Two rails run fore and aft under a combat robot, one on each side of the slot in which its lifting arm and ram swing. Design the rail; two are needed a year.

- It is welded between a front and a rear cross bar, both 25 mm square, whose facing sides are 543 mm apart.
- The rails' centre lines are 120 mm apart, and the slot between them must be at least 94 mm wide.
- An upright of 50 × 25 mm, 25 across the robot, is welded on top from 165 to 215 mm behind the front bar. A strut is welded on top at 15 mm, a cross tube inside at 190 to 215 mm. Behind the arm and ram, from 342 mm back, a 5 mm drive plate is welded to the side that faces the slot.
- With the arm blocked, bending peaks at about 300 N·m under the upright.
- The floor sheet is screwed on from below with one M6 screw, 375 mm behind the front bar. The rail's inside cannot be reached.

Bending under the upright decides the section. Square S355 tube of 25 × 2.5 with 3 mm corners has a modulus of about 1,450 mm³, so 300 N·m gives 207 MPa against a yield of 355. Its width equals the upright's, so the walls line up at the weld, and it leaves a 95 mm slot.

The tube is sawn square to 543 mm. The cross bars close both ends when it is welded, and hot air would blow through the last seam. A 4 mm vent in the underside, 25 mm from the front end, lets it out.

The floor screw takes an M6 blind rivet nut in the lower wall. Its 9 mm hole has a small countersink for a flush head, and is drilled after welding so that it matches the floor. Both holes lie well away from the upright, where the bending is greatest.

The model, in CadQuery:

```python
"""Channel rail."""

import cadquery as cq

TUBE = 25
TUBE_WALL = 2.5
TUBE_R = 3
RIVET_HOLE = 9
RIVET_HEAD = 10
VENT = 4  # lets the air out of a tube that is welded shut
REAR_Y = 593
RAIL_LENGTH = REAR_Y - 2 * TUBE
CHANNEL_SCREW_Y = 400


def rounded_bar(size, r):
    return cq.Workplane("ZX").rect(size, size).extrude(RAIL_LENGTH).edges("|Y").fillet(r)


rail = rounded_bar(TUBE, TUBE_R).cut(rounded_bar(TUBE - 2 * TUBE_WALL, TUBE_R - TUBE_WALL))

rail = (
    rail.copyWorkplane(cq.Workplane("YX", origin=(0, 0, -TUBE / 2)))
    .pushPoints([(TUBE, 0)])
    .hole(VENT, TUBE_WALL)
    .pushPoints([(CHANNEL_SCREW_Y - TUBE, 0)])
    .cskHole(RIVET_HOLE, RIVET_HEAD, 90, TUBE_WALL)
)

result = rail
```
